- The still centre of a planetary lift drive: it carries three planets, and the drive housing turns round it.
- Datum: the gearbox axis; heights from the housing's inner face.
- Two bearings, 40 × 52 × 7, side by side from 2.5 to 16.5.
- Output bracket at 2.5: pilot 18, six M4 screws and two 4 mm dowels on a 28 circle.
- Planets: 28.1 over the teeth, turning between 23.5 and 30.5, centres at radius 17.25, on 6 mm pins with 5 mm feet.
- A cheek, 46 across and 2 thick, supports the pins' outer ends; its underside is at 31.
- Sun shaft: runs in a 6 × 13 × 5 bearing, whose outer face is at 23.
- Encoder magnet ring, 46 bore, from 19 to 22.
- Torque 26 N m rated, 35 peak; tilting 8.6 N m.
- 600 a year, in grease.

At 26 N m each planet pin takes 26 / (3 × 0.01725) = 502 N. Held at one end only, the pins would lean and spoil the mesh. Three pillars, 8 mm tall and 7.2 across, therefore carry the cheek. They stand between the planets at radius 19.2, with about 0.65 mm to the teeth.

The rest is round, so the hub is turned. Journal and pilot bore are cut in one chucking, so that bracket and bearings share an axis. The pillars are then milled about the sun's bearing seat. I choose 7075 for the M4 threads and dowel holes, which carry the whole output.

A 43 mm shoulder backs the bearings, and above it the body grows to 46 for the magnet.

The pin holes are drilled and reamed through hub and cheek while they are screwed together. The two then stay a pair, which is cheaper than holding both to a tight position.

The model, in CadQuery:

```python
"""Carrier hub."""

import math
import cadquery as cq

MAIN_BEARING, BEARING_Z, ABUTMENT = (40, 52, 7), 2.5, (43, 50)  # 6808-2RS, and the shoulders of its two rings
MODULE = 0.5
SUN = 14
PLANET = 55
CARRIER_Z, CARRIER_D, FLANGE_PCD, PILOT_D, DOWEL = 23, 46, 28, 18, 4
CHEEK_Z = 31
PILLAR_R = 19.2
PILLAR_D = 7.2
SUN_BEARING = (6, 13, 5)
SUN_WAY = 11
PITCH = {2: 0.4, 2.5: 0.45, 3: 0.5, 4: 0.7, 5: 0.8, 6: 1}
LEAD_IN = 0.4
JOURNAL_GRIP = 0.006
SLIDE_FIT = 0.01
SUN_SEAT = SUN_BEARING[1] + SLIDE_FIT
DOWEL_SEAT = DOWEL - 0.02


def polar(r, angle, about=(0, 0)):
    return about[0] + r * math.cos(math.radians(angle)), about[1] + r * math.sin(math.radians(angle))


def revolved(profile):
    """The solid of revolution of (radius, z) corners."""
    return cq.Workplane("XZ").polyline(profile).close().revolve(360, (0, 0, 0), (0, 1, 0))


def sink(z, spots, profile, up=1):
    """Cutters for holes of (diameter, depth) steps into the face at z that looks up or down."""
    corners = [(0, 0), *[(d / 2, -up * depth) for d, depth in profile]]
    if profile[-1][0]:
        corners.append((0, -up * profile[-1][1]))
    tool = revolved(corners).val()
    return cq.Workplane("XY", origin=(0, 0, z)).pushPoints(spots).eachpoint(lambda loc: tool.moved(loc))


def point(d):
    """Height of a 140 degree drill point."""
    return d / 2 / math.tan(math.radians(70))


def plain(d, depth):
    return [(d, 0), (d, depth)]


def seat(d, depth, then=None):
    """A bore with a lead-in; then is the (diameter, depth) of what goes on from its floor."""
    return [(d + 2 * LEAD_IN, 0), (d, LEAD_IN), (d, depth), *([(then[0], depth), then] if then else [])]


def tapped(d, depth):
    core, end = d - PITCH[d], depth + 2.5 * PITCH[d]
    return [*plain(d, depth), (core, depth), (core, end), (0, end + point(core))]


def reamed(d, depth):
    """A blind hole whose drill goes on past the reamer."""
    drill = round(d - 0.2, 1)
    return [*plain(d, depth), (drill, depth), (drill, depth + 0.6), (0, depth + 0.6 + point(drill))]


FLANGE_SCREWS = [polar(FLANGE_PCD / 2, 60 * k) for k in range(6)]
FLANGE_DOWELS = [(0, FLANGE_PCD / 2), (0, -FLANGE_PCD / 2)]
PLANET_R = MODULE * (SUN + PLANET) / 2
PLANETS = [polar(PLANET_R, 120 * k) for k in range(3)]
PILLARS = [polar(PILLAR_R, 60 + 120 * k) for k in range(3)]
DECK_Z = BEARING_Z + 2 * MAIN_BEARING[2]


def hub_profile():
    """(radius, z) of the carrier's outside, from the bracket's end."""
    journal = (MAIN_BEARING[0] + JOURNAL_GRIP) / 2
    return [(journal - LEAD_IN, BEARING_Z), (journal, BEARING_Z + LEAD_IN), (journal, DECK_Z), (ABUTMENT[0] / 2, DECK_Z), (ABUTMENT[0] / 2, DECK_Z + 0.8),
            (CARRIER_D / 2, DECK_Z + 0.8), (CARRIER_D / 2, CARRIER_Z)]


PLANET_FOOT = 5


def make_carrier_hub():
    pillars = (
        cq.Workplane("XY", origin=(0, 0, CARRIER_Z))
        .pushPoints(PILLARS)
        .circle(PILLAR_D / 2)
        .extrude(CHEEK_Z - CARRIER_Z)
    )
    return (
        revolved([(0, BEARING_Z), *hub_profile(), (0, CARRIER_Z)])
        .union(pillars)
        .cut(sink(CHEEK_Z, PILLARS, tapped(3, 7.5)))
        .cut(sink(BEARING_Z, [(0, 0)], seat(PILOT_D, DECK_Z - BEARING_Z - 1, (SUN_WAY, CARRIER_Z)), up=-1))
        .cut(sink(CARRIER_Z, [(0, 0)], seat(SUN_SEAT, SUN_BEARING[2])))
        .cut(sink(BEARING_Z, FLANGE_SCREWS, tapped(4, 10), up=-1))
        .cut(sink(BEARING_Z, FLANGE_DOWELS, reamed(DOWEL_SEAT, 6), up=-1))
        .cut(sink(CARRIER_Z, PLANETS, reamed(PLANET_FOOT, 4.8)))
    )


result = make_carrier_hub()
```
